A casting pallet's 8 mm steel skin is carried by cross ribs at 495 mm pitch, welded between two side beams whose inner faces are 3,200 mm apart. The beams are 300 mm deep and begin directly under the skin, as do the ribs. Wet concrete 70 mm deep covers the pallet, about 1.75 kN/m², and the skin adds 0.6. Under all of this, its own weight included, a rib may sag no more than 1 mm, since the cast face copies it. Water and release oil drip past. With 28 in each pallet, 224 are needed a year.

Stiffness decides the section. Each rib carries 0.87 kN/m of concrete, 0.30 of skin and 0.17 of itself, 1.34 kN/m in all. A box section of 200 × 80 × 4 mm has I = 10.5 million mm⁴, and over 3,200 mm it sags 5wL⁴/384EI = 0.83 mm. A 150 mm deep box of the same wall would sag about 1.7 mm.

Depth is free up to the beams' 300 mm, so I add depth instead of wall, which keeps the weight down. The 80 mm width leaves the skin only 415 mm to bridge between ribs.

At 224 a year, stock box section in S235 needs just one operation, a square saw cut at 3,200 mm. The rib has no holes. It fits between the beams, is welded to them and to the skin, and is painted with the pallet.

CAD program (CadQuery, mm):

```python
"""Pallet rib."""

import cadquery as cq

PALLET_CLEAR = 3160
PALLET_RIB = (80, 200, 4)
SIDE_FORM = (20, 70)
PALLET_INSIDE = PALLET_CLEAR + 2 * SIDE_FORM[0]


def tube(section, length):
    """A box section along x."""
    width, height, wall = section
    bore = (
        cq.Workplane("XY")
        .box(length, width - 2 * wall, height - 2 * wall)
        .edges("|X")
        .fillet(wall)
    )
    return (
        cq.Workplane("XY")
        .box(length, width, height)
        .edges("|X")
        .fillet(2 * wall)
        .cut(bore)
    )


result = tube(PALLET_RIB, PALLET_INSIDE)
```
